Back wall of a benchtop reactor's mains bay, 400 a year. Positions: x from the middle / z above the bench, mm.

1. It fits between side covers (inner faces x ±136.8), tray floor (z 13.5, sides up to 32) and lid (underside 239.8).
2. M4 screws: tray ±100/24; lid -115/231, 10/231.
3. Rod holders, both sides: M4 at z 50 and 165, 9.8 ahead of the outer face; 222 N front to back.
4. Rear module: M4 at x 64 and 104, z 180 and 212; 190 N pull on each upper one.
5. Fan, holes 71.5 square, -85/90. Board, six M3 on 141 x 77, -30/188.
6. Inlet 28 x 47, 95/64, M3 38 apart. Data sockets 17 x 16, 18/114 and 64/114, M3 28 apart.
7. 10 mm threads: gas 48/72, 48/96, ±16/48; non-turning sockets 108/114, -22/114. Gas block: M4 ±18/85.
8. M4 earth stud 122/46. Cooling air for a 1000 W supply. Hands touch it.

Nearly everything here is a hole in a flat wall, so I laser it from 1.5 mm stainless 304 and bend two side flanges. It stays unpainted and passivated, so the earth stud and the nuts for the covers' screws meet bare metal. The covers themselves are painted, so each lid screw needs a toothed washer under its head that bites through the paint and earths the lid.

The flanges are 20 mm deep and start at z 34, just above the tray's sides. They take the rod holders' load in their own plane: 222 N / (1.5 x 5.4) is 27 MPa at a nut's hole. The module's pull bends the flat wall instead, and that needs a test.

Where a screw from outside ends in this panel, the hole takes a clinch nut, because nobody can hold a loose nut once the bay is closed. The two non-turning sockets get holes with flats 9.2 mm apart.

Air passes through slots 4 mm wide, too narrow for a finger: 16 low down, ten higher up, and nine across the fan. The cut edges, other than those of round holes, are broken by 0.2 mm for the hands that touch them. That includes the upright edges below the flanges, from z 15 to 34: left as cut, they would be 19 mm of sharp steel at each lower corner.

The model, in build123d:

```python
"""Rear panel. Seen from the reactor's front, x runs to the right; y runs back from that front, and the panel's outer face lies at y = 358.8."""

import math
from build123d import *

DEPTH = 360
REAR_WIDTH = 276
COVER = 1.2
CHASSIS = 1.5
PLAY = 0.2  # between sheets that slide over each other
EDGE_BREAK = 0.2  # brushed on the cut edges of the panels that a hand meets
FOOT_H = 12
LID_Z = 241
TRAY_SIDE_Z = 32
RETURN_W = 20  # flanges that screws go through
TOP_SCREW_Z = 231
LID_SCREW_X = (-115, 10)
PANEL_SCREW_X, PANEL_SCREW_Z = 100, 24
PANEL_EARTH = (122, 46)
VENT_W, VENT_PITCH, REAR_VENTS = 4, 7, [(-52.5, 16, (20, 36)), (56, 10, (130, 156))]  # first slot, count and height
SIDES = (-1, 1)
REAR_HALF = REAR_WIDTH / 2
FLOOR_Z = FOOT_H + CHASSIS
PANEL_OUT = DEPTH - COVER
PANEL_IN = PANEL_OUT - CHASSIS
CLEAR = {2: 2.4, 3: 3.4, 4: 4.5}
CLINCH = {3: 4.2, 4: 5.4}
SOCKET_HOLE = 10.2
SOCKET_FLATS = 9
BOARD_INSET = 4.5
MAIN_BOARD, MAIN_BOARD_AT = (150, 86), (-30, 188)
FAN_AT = (-85, 90)
FAN_HOLES = 71.5
INLET_AT = (95, 64)
INLET_CUT = (28, 47)
INLET_HOLES = 38
DATA_X = (18, 64)
DATA_CUT = (17, 16)
DATA_HOLES = 28
PORT_Z = 114
CAN_X = (108, -22)
PURGE_AT = (0, 85)
GAS_INLETS_AT = [(48, 72), (48, 96)]
GAS_VALVES_AT = [(-16, 48), (16, 48)]
PURGE_SCREWS = [(-18, 0), (18, 0)]
HOLDER_Z = 19
ROD_Y = 355
HOLDER_SCREW_Y, HOLDER_SCREW_Z = -6, (31, 146)
MODULE_AT = (84, 410, 253)
CRADLE_SCREW_X = 20
CRADLE_SCREW_Z = (180, 212)
X, Y, Z = Vector(1, 0, 0), Vector(0, 1, 0), Vector(0, 0, 1)
STANDING = (Align.CENTER, Align.CENTER, Align.MIN)


def corners(points):
    """Each corner (x, y) or (x, y, radius) of a closed outline as its arc: start, middle, end."""
    out = []
    for before, p, after in zip([points[-1], *points], points, [*points[1:], points[0]]):
        c, r = Vector(*p[:2]), p[2] if len(p) > 2 else 0
        a, b = (Vector(*before[:2]) - c).normalized(), (Vector(*after[:2]) - c).normalized()
        half = math.radians(a.get_angle(b)) / 2
        out.append((c + a * (r / math.tan(half)), c + (a + b).normalized() * (r / math.sin(half) - r), c + b * (r / math.tan(half))) if r else (c, c, c))
    return out


def sketch(points, plane=Plane.XY):
    """A face inside corners (x, y) or (x, y, radius), facing the way of its plane."""
    arcs, edges = corners(points), []
    for (a, m, b), (following, _, _) in zip(arcs, [*arcs[1:], arcs[0]]):
        if (a - b).length > 1e-6:
            edges.append(Edge.make_three_point_arc(a, m, b))
        if (b - following).length > 1e-6:
            edges.append(Edge.make_line(b, following))
    face = Face(Wire(edges))
    return plane * (face if face.normal_at().Z > 0 else -face)


def span(x0, x1, y0, y1, r=0):
    return [(x0, y0, r), (x1, y0, r), (x1, y1, r), (x0, y1, r)]


def rect(w, h, r=0, x=0, y=0):
    return span(x - w / 2, x + w / 2, y - h / 2, y + h / 2, r)


def grid(w, h, x=0, y=0):
    return [(x + i * w / 2, y + j * h / 2) for j in SIDES for i in SIDES]


def front(y):
    """Sketched as x, z; it faces -y."""
    return Plane.XZ.offset(-y)


def at(point, way=Z, across=None):
    return Plane(Vector(point), x_dir=across, z_dir=way).location


def pad(points, plane, amount, mode=Mode.ADD, taper=0):
    extrude(sketch(points, plane), amount, mode=mode, taper=taper)


def cut(points, plane, amount):
    pad(points, plane, amount, Mode.SUBTRACT)


def pins(points, way, d, length, mode=Mode.ADD):
    with Locations(*[at(p, way) for p in points]):
        Cylinder(d / 2, length, align=STANDING, mode=mode)


def holes(points, way, d, depth):
    pins(points, way, d, depth, Mode.SUBTRACT)


def socket_holes(places, t):
    """Round with two flats, so that a socket can't turn."""
    with BuildSketch() as hole:
        Circle(SOCKET_HOLE / 2)
        Rectangle(SOCKET_FLATS + PLAY, SOCKET_HOLE, mode=Mode.INTERSECT)
    for place in places:
        extrude(place * hole.face(), t, dir=-axis_of(place), mode=Mode.SUBTRACT)


def flange(a, b, inward, up, height, t, ears=(0, 0)):
    """A bend and its wall on the outer corner line from a to b; ears lengthen the wall past the bend."""
    a, b = Vector(a), Vector(b)
    along, slant, c = (b - a).normalized(), (inward + up).normalized(), a + (inward + up) * 2 * t
    bend = Wire([Edge.make_three_point_arc(c - up * 2 * t, c - slant * 2 * t, c - inward * 2 * t), Edge.make_line(c - inward * 2 * t, c - inward * t),
                 Edge.make_three_point_arc(c - inward * t, c - slant * t, c - up * t), Edge.make_line(c - up * t, c - up * 2 * t)])
    extrude(Face(bend), (b - a).length, dir=along)
    a, b = a - along * ears[0], b + along * ears[1]
    extrude(Face(Wire.make_polygon([a + up * 2 * t, b + up * 2 * t, b + up * height, a + up * height])), t, dir=inward)


def break_edges(sheet, t, size):
    """Chamfers the cut edges of a panel on both faces; round holes, the inside of a corner seam and the roots of bend reliefs stay as cut. Size 0 leaves the panel as it comes off the brake."""
    if not size:
        return
    rims = ShapeList(f for f in sheet.faces() if 2 * f.area < t * sum(e.length for e in f.edges()))
    butts = [f for f in rims.filter_by(GeomType.PLANE) if sheet.part.is_inside(f.center() + f.normal_at() * 2 * PLAY)]
    hidden = {butt.edges().filter_by(Axis.Z).sort_by_distance(sheet.part.center())[0] for butt in butts}
    skins, cut_edges = sheet.faces() - rims, set(rims.edges()) - hidden
    bend_lines = skins.filter_by(GeomType.CYLINDER).edges().filter_by(GeomType.LINE)

    def in_relief(edge):
        return any(abs((edge % 0).dot(line % 0)) > 0.999 and (edge @ u - line @ v).length < 0.01 for line in bend_lines for u in (0, 1) for v in (0, 1))

    chamfer([e for e in skins.edges() if e in cut_edges and not e.is_closed and not in_relief(e)], size)


def on_front(points, y):
    return [(x, y, z) for x, z in points]


def board_holes(size, x=0, y=0):
    """One in each corner; a long board has two more halfway."""
    w, h = size[0] - 2 * BOARD_INSET, size[1] - 2 * BOARD_INSET
    return grid(w, h, x, y) + [(x, y + s * h / 2) for s in SIDES if w > 120]


LID_HOLES = [(x, TOP_SCREW_Z) for x in LID_SCREW_X]
PANEL_HOLES = [(s * PANEL_SCREW_X, PANEL_SCREW_Z) for s in SIDES]
MAIN_HOLES = board_holes(MAIN_BOARD, *MAIN_BOARD_AT)
PURGE_HOLES = [(PURGE_AT[0] + x, PURGE_AT[1] + y) for x, y in PURGE_SCREWS]
CAN_HOLES = [(x, PORT_Z) for x in CAN_X]
FAN_SCREWS = grid(FAN_HOLES, FAN_HOLES, *FAN_AT)
SOCKET_SCREWS = [(INLET_AT[0] + s * INLET_HOLES / 2, INLET_AT[1]) for s in SIDES] + [(x + s * DATA_HOLES / 2, PORT_Z) for x in DATA_X for s in SIDES]
CRADLE_HOLES = [(MODULE_AT[0] + s * CRADLE_SCREW_X, z) for s in SIDES for z in CRADLE_SCREW_Z]
HOLDER_HOLES = [(ROD_Y + HOLDER_SCREW_Y, HOLDER_Z + z) for z in HOLDER_SCREW_Z]


def axis_of(place, way=Z):
    return (place * Pos(way)).position - place.position


def rear(x, z):
    return at((x, PANEL_OUT, z), Y, -X)


edge = EDGE_BREAK

t, r, x, top = CHASSIS, 2 * CHASSIS, REAR_HALF - COVER, LID_Z - 2 * COVER - PLAY
with BuildPart() as panel:
    pad(span(r - x, x - r, FLOOR_Z + t, top), front(PANEL_OUT), t)
    for s in SIDES:
        flange((s * x, PANEL_OUT, TRAY_SIDE_Z + 2), (s * x, PANEL_OUT, top), X * -s, -Y, RETURN_W, t)
        holes([(s * x, y, z) for y, z in HOLDER_HOLES], X * -s, CLINCH[4], t)
    for points, d in ((PANEL_HOLES + PURGE_HOLES + FAN_SCREWS, CLEAR[4]), (LID_HOLES + CRADLE_HOLES, CLINCH[4]), (MAIN_HOLES + SOCKET_SCREWS, CLINCH[3]),
                      (GAS_INLETS_AT + GAS_VALVES_AT, SOCKET_HOLE), ([PANEL_EARTH], 4)):
        holes(on_front(points, PANEL_IN), Y, d, t)
    socket_holes([rear(*p) for p in CAN_HOLES], t)
    for first, count, height in REAR_VENTS:
        for k in range(count):
            cut(span(first + k * VENT_PITCH - VENT_W / 2, first + k * VENT_PITCH + VENT_W / 2, *height, VENT_W / 2), front(PANEL_OUT), t)
    cut(rect(*INLET_CUT, 2, *INLET_AT), front(PANEL_OUT), t)
    for data_x in DATA_X:
        cut(rect(*DATA_CUT, 1, data_x, PORT_Z), front(PANEL_OUT), t)
    for k in range(-4, 5):  # the fan's grille
        cut(rect(2 * round(math.sqrt(38**2 - (k * VENT_PITCH) ** 2)), VENT_W, VENT_W / 2, FAN_AT[0], FAN_AT[1] + k * VENT_PITCH), front(PANEL_OUT), t)
    break_edges(panel, t, edge)
    if edge:  # the upright edges below the flanges, which break_edges takes for roots of bend reliefs
        for s in SIDES:
            for y, inward in ((PANEL_OUT, -edge), (PANEL_IN, edge)):
                cut([(s * (x - r), y), (s * (x - r), y + inward), (s * (x - r - edge), y)], Plane.XY.offset(FLOOR_Z + t), TRAY_SIDE_Z + 2 - FLOOR_Z - t)

result = panel.part
```
